A short resin spigot, plugged into an earthed rotor core, needs a live metal thread along its axis. A stud diode or terminal screw goes into it and clamps a conducting plate on its mouth.

Requirements, measured from the plate's back face:

- 20,000 pieces a year.
- M6 thread; diode studs reach 9.2 to 10 mm, a terminal screw about 6 mm.
- Clamping force 1.7 kN at 2 N m. The plate has a 6.6 mm hole and may touch no resin, which starts at 1 mm.
- The spigot ends at 16.5 mm, where it is 11.8 mm across and the core surrounds it. Any live metal open at that end needs 6.3 mm of creepage to the core, along a 7 mm bore and over the spigot's end.
- Nothing else lies on the axis.
- At least 1.5 mm of resin round the side.
- Hot resin is moulded round the part, with tool steel closing any open end.

With nothing behind it on the axis, this insert can be open at both ends. A through thread needs no floor, undercut or blind tapping.

The length is set by creepage. At 12.5 mm, the far end lies 4 mm inside the spigot; with 2.4 mm across the spigot's end face, that makes 6.4 mm to the core. The longest stud still ends 2.5 mm inside the thread.

The body is 8 mm across, which leaves 1.9 mm of resin round it. A collar 10 mm across and 1 mm high lifts the plate off the resin, so the clamped joint is metal on metal. A groove 2 mm wide and 7.2 mm in diameter, with a knurl that is drawn plain, anchors the body.

It is turned from free-cutting brass, then faced at the parted end, because both ends must seal on the tool's steel. Both mouths have a 0.2 mm chamfer.

CAD program (build123d, mm):

```python
"""Post insert. Live: takes a diode or a terminal screw. The post is the resin spigot; the insert ends 4 mm inside it."""

from build123d import *

THREAD_D = 6
AIR_GAP = 1  # rotation drives cooling air outward between plate and resin
POST_H = 16.5
POST_BORE_DEPTH = 4  # keeps 6.3 of creepage from the live insert to the core
INSERT_D = 8
LIVE_GROOVE_D, FOOT_GROOVE_D, GROOVE_W = 7.2, 6.6, 2
COLLAR_D = 10  # the plate bears on the live inserts' collars alone
END_R = 0.8
MOUTH_CHAMFER = 0.2
POST_INSERT_L = POST_H - POST_BORE_DEPTH  # runs through to the plate
UP = (Align.CENTER, Align.CENTER, Align.MIN)


def edges_at(builder, z):
    return [edge for edge in builder.edges().filter_by(Plane.XY) if abs(edge.center().Z - z) < 0.001]


def insert_blank(length, live, closed):
    """An insert's outside. A live one has the collar that carries the plate."""
    with BuildPart() as blank:
        with BuildSketch(Plane.XZ):
            Rectangle(INSERT_D / 2, length, align=Align.MIN)
            with Locations((INSERT_D / 2, length / 2)):
                Rectangle(INSERT_D - (LIVE_GROOVE_D if live else FOOT_GROOVE_D), GROOVE_W, mode=Mode.SUBTRACT)
        revolve(axis=Axis.Z)
        if live:
            Cylinder(COLLAR_D / 2, AIR_GAP, align=UP)
        if closed:
            fillet(edges_at(blank, length), END_R)
    return blank.part


POST_BLANK = insert_blank(POST_INSERT_L, live=True, closed=False)


def mouth(insert, z=0):
    return min(edges_at(insert, z), key=lambda edge: edge.radius)


with BuildPart() as insert:
    add(POST_BLANK)
    Hole(THREAD_D / 2)
    chamfer([mouth(insert), mouth(insert, POST_INSERT_L)], MOUTH_CHAMFER)

result = insert.part
```
